In our hand-held markers this carriage runs sideways and carries the front-to-back axis; 800 a year. Coordinates are x right, y back, z up.

- It bolts to a rail block: face at y 16, M3 at x 8.5 and 18.5, z 54 and 69, block's top edge at z 71.5.
- X motor: 28 mm square, pilot 22, screws M2.5 on 23; axis along x at y 10.5, z 87.5, face at x 19. Pulls 50 N.
- Y motor: same face, at z 41, shaft down at x −9, y −9.5. Its pinion pushes the Y rail to the right.
- Y rail: 9 wide, 50 long, hung at z 35 along x 10; M3 at y −21.5, −1.5, 18.5.
- Home sensor below: M3 at x −5, y 4.5 and 11.
- A 3 mm stop pin at x 17.5 travels from y −29.5 to −7.5.
- Wired leads pass up at x −16.5, y 13, in an 8 mm grommet for 6 mm panels.

Blows push up with 60 N, at worst at y −30.5.

Two rails and two motors have to stay square to each other, so I make it one piece, milled from an aluminium block. It takes five set-ups, but no joint can creep under the blows.

A shelf 6 mm thick carries the Y motor on top and the Y rail below. A back plate, 7.5 mm thick, goes to the rail block, and a 4 mm cheek above it holds the X motor. At the back plate's foot the blow makes 60 × 39 = 2.3 N m over a section 33 × 6 mm: 12 MPa.

Screws only clamp; shoulders locate. A 2.5 mm deep ledge hangs over the block's top edge, and a rib 1 mm high beside the Y rail takes the pinion's push.

A slot 25 × 3.3 mm lets the stop pin travel and ends the axis, so no separate stops are needed. The grommet's hole is slit to the shelf's edge, because the leads come with their plugs on.

CAD program (CadQuery, mm):

```python
"""Palm carriage."""

import cadquery as cq

PITCH = {2: 0.4, 2.5: 0.45, 3: 0.5, 4: 0.7, 5: 0.8, 6: 1, 8: 1.25}  # metric coarse threads
CLEAR = {2: 2.4, 2.5: 2.9, 3: 3.4, 4: 4.5, 5: 5.5, 6: 6.6, 8: 9}  # ISO 273 clearance holes
COUNTERBORE = {2.5: 5, 3: 6, 4: 8, 5: 9.5, 6: 11, 8: 14.5}
LEAD_IN = 0.4
RAIL_9 = dict(w=9, pitch=20, h=10, block=(28.9, 20), holes=(10, 15))
NEMA_11 = dict(side=28, holes=23)
PILOT_D = 22
SENSOR = (20, 8, 6)
SENSOR_HOLES = (10, 16.5)
SENSOR_GAP = 1
CHASSIS_Y = 26
X_RAIL_AT = (13.5, 61.5)
X_SCREW_AT = (10.5, 87.5)
BACK_X, BACK_Y, BACK_TOP, BACK_WEB, BACK_SHOULDER = (-10, 23), (8.5, CHASSIS_Y - RAIL_9["h"]), 73, 3.5, 2.5  # the carriage hangs on its block by this shoulder
CHEEK_X, CHEEK_TOP = (19, 23), 102  # carries the X motor
RAIL_SHOULDER = (6.5, 1)
SHELF_X, SHELF_Y, SHELF_Z = (-24.5, 23), (-34, 24.5), (35, 41)
Y_RAIL_AT = (10, -1.5)
Y_RAIL_L = 50
Y_MOTOR_AT = (-9, -9.5)
Y_SENSOR_AT = (Y_RAIL_AT[0] - RAIL_9["block"][1] / 2 - SENSOR_GAP - SENSOR[1] / 2, 21)  # the Y block's steel passes it near the rear stop
GROMMET = dict(at=(-16.5, 13), hole=8, slit=3.3)  # for that sensor's and the coil's leads
STOP_X, STOP_Y, STOP_SLOT_W, PIN_Y = 17.5, (1, -4), 3.3, (-30.5, -8.5)  # the stop pin stands 1 behind the marking pin, which travels over PIN_Y; the smaller marker has a second stop pin, 4 in front of the marking pin, and so a shorter travel


def pair(span, middle=0):
    return (middle - span / 2, middle + span / 2)


def slab(xs, ys, zs):
    return (
        cq.Workplane("XY")
        .box(xs[1] - xs[0], ys[1] - ys[0], zs[1] - zs[0], centered=False)
        .translate((xs[0], ys[0], zs[0]))
    )


thick, shelf, cheek = (b - a for a, b in (BACK_Y, SHELF_Z, CHEEK_X))
rail, under = Y_RAIL_AT[0] + RAIL_9["w"] / 2, SHELF_Z[0] - RAIL_SHOULDER[1]

carriage = (
    slab(SHELF_X, SHELF_Y, SHELF_Z)
    .union(slab((rail, rail + RAIL_SHOULDER[0]), SHELF_Y, (under, SHELF_Z[0])))
    .union(slab(BACK_X, BACK_Y, (SHELF_Z[0], BACK_TOP)))
    .union(slab(BACK_X, (BACK_Y[1], BACK_Y[1] + BACK_SHOULDER), (X_RAIL_AT[1] + RAIL_9["block"][1] / 2, BACK_TOP)))
    .union(slab(CHEEK_X, pair(NEMA_11["side"], X_SCREW_AT[0]), (BACK_TOP, CHEEK_TOP)))
)

# X motor: pilot with a lead-in, and its screws
x_motor = cq.Workplane("YZ", origin=(CHEEK_X[0], *X_SCREW_AT))
carriage = (
    carriage.copyWorkplane(x_motor)
    .circle(PILOT_D / 2)
    .cutBlind(cheek)
    .copyWorkplane(x_motor)
    .rarray(NEMA_11["holes"], NEMA_11["holes"], 2, 2)
    .circle(CLEAR[2.5] / 2)
    .cutBlind(cheek)
    .cut(
        cq.Workplane(
            obj=cq.Solid.makeCone(
                PILOT_D / 2 + LEAD_IN,
                PILOT_D / 2,
                LEAD_IN,
                pnt=cq.Vector(CHEEK_X[0], *X_SCREW_AT),
                dir=cq.Vector(1, 0, 0),
            )
        )
    )
)

# X block screws
carriage = (
    carriage.copyWorkplane(cq.Workplane("XZ", origin=(X_RAIL_AT[0], BACK_Y[0], X_RAIL_AT[1])))
    .rarray(*RAIL_9["holes"], 2, 2)
    .cboreHole(CLEAR[3], COUNTERBORE[3], thick - BACK_WEB, thick)
)

# Y motor: pilot and counterbored screws
y_motor = cq.Workplane("XY", origin=(*Y_MOTOR_AT, SHELF_Z[0]))
carriage = (
    carriage.copyWorkplane(y_motor)
    .circle(PILOT_D / 2)
    .cutBlind(shelf)
    .copyWorkplane(y_motor)
    .rarray(NEMA_11["holes"], NEMA_11["holes"], 2, 2)
    .circle(CLEAR[2.5] / 2)
    .cutBlind(shelf)
    .copyWorkplane(y_motor)
    .rarray(NEMA_11["holes"], NEMA_11["holes"], 2, 2)
    .circle(COUNTERBORE[2.5] / 2)
    .cutBlind(3)
)

# Y rail and sensor: tapped holes, the sensor's rear one blind
underside = cq.Workplane("XY", origin=(0, 0, SHELF_Z[0]))
front, rear = [(Y_SENSOR_AT[0], Y_SENSOR_AT[1] - hole) for hole in reversed(SENSOR_HOLES)]
count = int((Y_RAIL_L - 10) // RAIL_9["pitch"]) + 1
rail_holes = [(Y_RAIL_AT[0], Y_RAIL_AT[1] + RAIL_9["pitch"] * (k - (count - 1) / 2)) for k in range(count)]
carriage = (
    carriage.copyWorkplane(underside)
    .pushPoints(rail_holes + [front, rear])
    .circle(3 / 2)
    .cutBlind(shelf)
    .copyWorkplane(underside)
    .pushPoints([rear])
    .circle((3 - PITCH[3]) / 2)
    .cutBlind(shelf + 3 * PITCH[3])
)

# Grommet
carriage = (
    carriage.copyWorkplane(underside)
    .pushPoints([GROMMET["at"]])
    .circle(GROMMET["hole"] / 2)
    .cutBlind(shelf)
    .cut(slab((SHELF_X[0], GROMMET["at"][0]), pair(GROMMET["slit"], GROMMET["at"][1]), SHELF_Z))  # the leads are laid in from the side, with their plugs on
)

stop_slot = (  # its ends stop the Y axis
    cq.Workplane("XY", origin=(STOP_X, sum(PIN_Y) / 2 + STOP_Y[0], under))
    .slot2D(PIN_Y[1] - PIN_Y[0] + 3, STOP_SLOT_W, 90)
    .extrude(SHELF_Z[1] - under)
)

result = carriage.cut(stop_slot)
```
